- Job: ends the swing of a robot's column by striking a fixed horn on the base, on either side.
- Datum: the column's axis and its flat underside; the block sits on the front centre line.
- Column: a slot 8 mm deep and 84.1 mm wide across the centre line, from 160 mm radius to the open front at 198 mm, rear corners R7.5. Two M12 threads in its floor, 181 mm out and 28 mm to each side.
- Buffers: one each side, 22 mm across and 18 mm high, with M6 × 8 studs. Their axis lies 186 mm out and 36 mm below the underside; their seats are 14 mm from the centre line.
- Room: a collar of 165 mm radius behind; the horn's top 26 mm and screw heads 56 mm below the underside.
- Load: 36 kN sideways through one buffer, rarely.
- Dust and spatter. 1,000 a year.

The blow is sideways and far below the fixing, so I make a T. Its 84 mm flange fills the slot, and the slot's wall takes the 36 kN instead of the screws. The screws see only the tipping: 36 kN × 40 mm over the 70 mm from one screw to the far edge is 21 kN, which an M12 bears.

The stem is 28 mm wide, to put the buffers on their seats, and 30 mm deep. Where it leaves the 16 mm flange it bends under 36,000 × 28 N mm; over 30 × 28²/6 = 3,920 mm³ that is 257 MPa. That leaves common aluminium bar almost no margin, so it is C45, milled from flat bar and blackened.

One M6 thread runs right through the stem and takes both studs, 8 mm from each side. The stem ends 47 mm below the underside, which backs the whole buffer and clears the screw heads by 9 mm.

CAD program (FreeCAD, mm):

```python
"""Stop block, drawn in its place: X runs forward from the column's axis, Z is up, and the column's underside is at z = 222."""

import FreeCAD as App
import Part
from FreeCAD import Vector

CLEARANCE = {2.5: 2.9, 3: 3.4, 4: 4.5, 5: 5.5, 6: 6.6, 8: 9, 12: 14}

DISC_Z = 222
STOP_X, STOP_Y, STOP_H = (168, 198), 14, 47
STOP_FLANGE, STOP_SUNK = (84, 16), 8
STOP_TOP_Z = DISC_Z + STOP_SUNK
STOP_BUFFER_AT = (186, 186)
STOP_SCREWS = [(181, 28), (181, -28)]

width = STOP_X[1] - STOP_X[0]
flange_z = STOP_TOP_Z - STOP_FLANGE[1]
flange = Part.makeBox(width, STOP_FLANGE[0], STOP_FLANGE[1], Vector(STOP_X[0], -STOP_FLANGE[0] / 2, flange_z))
stop = Part.makeBox(width, 2 * STOP_Y, STOP_H + STOP_SUNK, Vector(STOP_X[0], -STOP_Y, DISC_Z - STOP_H))
block = flange.fuse(stop).removeSplitter()

# M12 clearance holes through the flange
holes = [Part.makeCylinder(CLEARANCE[12] / 2, STOP_FLANGE[1] + 2, Vector(x, y, flange_z - 1)) for x, y in STOP_SCREWS]
# M6 thread for the buffers, right through the stop
holes.append(Part.makeCylinder(6 / 2, 2 * STOP_Y + 2, Vector(STOP_BUFFER_AT[0], -STOP_Y - 1, STOP_BUFFER_AT[1]), Vector(0, 1, 0)))

result = block.cut(holes)
Part.show(result)
```
